- Needed: 200 a year, two on each gantry beam.
- It carries the block of an end-of-travel buffer on top of a welded steel tube with an 8 mm wall.
- Datum: the middle of the block's foot, y toward the beam's middle. The foot is 100 mm wide and 35 mm along y. Its two M10 screws stand at x = ±36 and reach 11 mm below the foot.
- The top must be level with the guide-rail seats, 4 mm above the tube.
- Shock: about 11 kN toward the beam's end, 55 mm above the foot.
- Neighbouring seats leave x = −63 to +64 free. The beam ends at y = −250.

The pad has to be level with seats that are machined after welding, so it is made the same way: S235 flat bar, sawn, welded to the tube, stress relieved and milled with the seats down to 4 mm. It needs no shoulder.

It is 100 mm wide, like the foot. It is 200 mm long, from y = −122 to +78, to give the welds length. With half of each long side stitched at 3 mm, the throats total about 420 mm², and 11 kN loads them to 26 MPa in shear.

The two M10 threads at x = ±36 are cut through pad and wall together after welding. That gives 12 mm of steel for screws that reach 11 mm; the wall alone would give 8 mm.

The part in build123d (millimetres):

```python
"""Buffer pad."""

from build123d import *

X_PAD_T = 4
X_STOP_W = 100
X_STOP_SCREWS = (-36, 36)
BUFFER_PAD_L, BUFFER_PAD_SHIFT = 200, -22
DOWN = (Align.CENTER, Align.CENTER, Align.MAX)


def drilled(places, d, depth=None):
    with Locations(*places):
        Hole(d / 2, depth)


with BuildPart() as pad:
    with Locations((0, BUFFER_PAD_SHIFT)):
        Box(X_STOP_W, BUFFER_PAD_L, X_PAD_T, align=DOWN)
    drilled([(x, 0) for x in X_STOP_SCREWS], 10)

result = pad.part
```
